Subject: the foot for a right-hand leg of a work platform.

The leg is a 45 x 22 mm aluminium tube with 1.5 mm walls and 3 mm corners. It leans 15° lengthwise and 4° outward. Its end is cut parallel to the floor, 7 mm above it. A loose metal plate, 45.8 x 21.8 x 2 mm, lies under the cut end and spreads the load. On the tube's outboard narrow face, 14 mm above the cut, is a 2.7 mm pilot hole for a 3.5 mm countersunk screw with a 7 mm head.

Up to 1,200 N comes down the leg. The foot must grip wet or dusty floors without marking them, and stay on when the platform is dragged or lifted. 40,000 a year.

Grip without marks asks for something soft, and the number pays for a mould, so this is injection moulded thermoplastic rubber. The metal plate keeps the pressure on the sole to 1,200 / (45.8 × 21.8) = 1.2 MPa.

The sole is 5 mm thick and lies flat on the floor although the leg leans. Its grooves are 1.5 mm deep at 9 mm pitch and run across the platform, against slip lengthwise. They leave 3.5 mm of rubber under the plate.

A socket with walls of 2.8 mm at the mouth, thinning to about 2.5 mm at the bottom, reaches about 30 mm up from the floor. Its mouth has 0.2 mm of play all round, and its 0.5° taper, which also frees the core, closes that up towards the bottom. The outside has 1° of draft.

The screw only keeps the foot on, since the load goes straight down. Its head sits in a countersink, slightly below the surface, so that it doesn't scratch or catch.

The part in CadQuery (millimetres):

```python
"""Right foot, as it sits on the leaning leg: z runs up the tube's middle, x points outboard, and the origin is 416 mm above the foot's mouth."""

from math import cos, radians, tan
import cadquery as cq

DECK_W = 450
PIVOT_X, PIVOT_Z, LEAN, FLARE = 428, 415, 15, 4
PLATE_T = 2.5
PLATE_R = 2
NYLON = dict(bore=10.5, d=20, t=2)
EAR_Y = DECK_W / 2 + PLATE_T + NYLON["t"]  # from the platform's middle to the sheet-metal plate that joins the leg to its hinge
KNEE_V = -14  # from the hinge, where that plate bends outward by 4° with the leg
LEG_W, LEG_T, LEG_R, LEG_U = 45, 22, 3, 62
STEP_TOP = 221
FOOT_V, FOOT_WALL, FOOT_DRAFT = -416, 3, 1
SOLE_T, SOLE_GROOVE, SOLE_PITCH, SOCKET_PLAY, SOCKET_DRAFT = 5, 1.5, 9, 0.2, 0.5
SCREW_D = 3.5
SCREW_HEAD = 7
SCREW_DROP = 15
PLAY = 0.2
COS, TAN = (f(radians(LEAN)) for f in (cos, tan))
FRAME = cq.Location((PIVOT_X, 0, PIVOT_Z)) * cq.Location((0, 0, 0), (0, 1, 0), -LEAN)
LEG = (
    FRAME
    * cq.Location((LEG_U, -EAR_Y - PLATE_T - PLATE_R, KNEE_V))
    * cq.Location((0, 0, 0), (1, 0, 0), -FLARE)
    * cq.Location((0, PLATE_R + PLATE_T + LEG_T / 2, -KNEE_V))
)
STEP_X = PIVOT_X + LEG_U / COS + (PIVOT_Z - STEP_TOP) * TAN
FLOOR = LEG.inverse * cq.Location((STEP_X + STEP_TOP * TAN, 0, 0))  # in the leg's coordinates, as is all below
SCREW_SEAT = cq.Location((LEG_W / 2 + FOOT_WALL - 0.4, 0, FOOT_V - SCREW_DROP), (0, 1, 0), 90)
FOOT_TOP = cq.Plane((0, 0, FOOT_V), (1, 0, 0), (0, 0, -1))  # facing down


def above_floor(height):
    """The space over the floor, from height up."""
    return (
        cq.Workplane(cq.Plane(FLOOR))
        .workplane(offset=height)
        .box(2 * DECK_W, 2 * DECK_W, 2 * LEG_W, centered=(True, True, False))
    )


def foot_socket():
    profile = (
        cq.Sketch()
        .rect(LEG_W + 2 * SOCKET_PLAY, LEG_T + 2 * SOCKET_PLAY)
        .vertices()
        .fillet(LEG_R + SOCKET_PLAY)
    )
    return (
        cq.Workplane(FOOT_TOP)
        .placeSketch(profile)
        .extrude(LEG_W, taper=SOCKET_DRAFT)
        .intersect(above_floor(SOLE_T))
    )


def foot_body():
    profile = (
        cq.Sketch()
        .rect(LEG_W + 2 * FOOT_WALL, LEG_T + 2 * FOOT_WALL)
        .vertices()
        .fillet(LEG_R + FOOT_WALL)
    )
    body = (
        cq.Workplane(FOOT_TOP)
        .placeSketch(profile)
        .extrude(LEG_W, taper=FOOT_DRAFT)
        .intersect(above_floor(0))
        .faces("<Z")
        .edges()
        .fillet(1.5)
    )
    grooves = (
        cq.Workplane(cq.Plane(FLOOR * cq.Location((0, 0, 0), (1, 0, 0), 90)))
        .rarray(SOLE_PITCH, 1, 5, 1)
        .polygon(4, 2 * SOLE_GROOVE)
        .extrude(DECK_W, both=True)
    )
    return body.cut(grooves)


def screw_seat(length):
    """The countersink and the hole for the foot's screw, running out by length."""
    hole, head = (SCREW_D + PLAY) / 2, SCREW_HEAD / 2
    seat = (
        cq.Workplane("XZ")
        .polyline([
            (0, -FOOT_WALL),
            (hole, -FOOT_WALL),
            (hole, hole - head),
            (head + 0.5, 0.5),
            (head + 1, length),
            (0, length),
        ])
        .close()
        .revolve(360, (0, 0, 0), (0, 1, 0))
    )
    return cq.Workplane(obj=seat.val().moved(SCREW_SEAT))


def make_left_foot():
    return foot_body().cut(foot_socket()).cut(screw_seat(5))


result = make_left_foot().mirror("XZ")
```
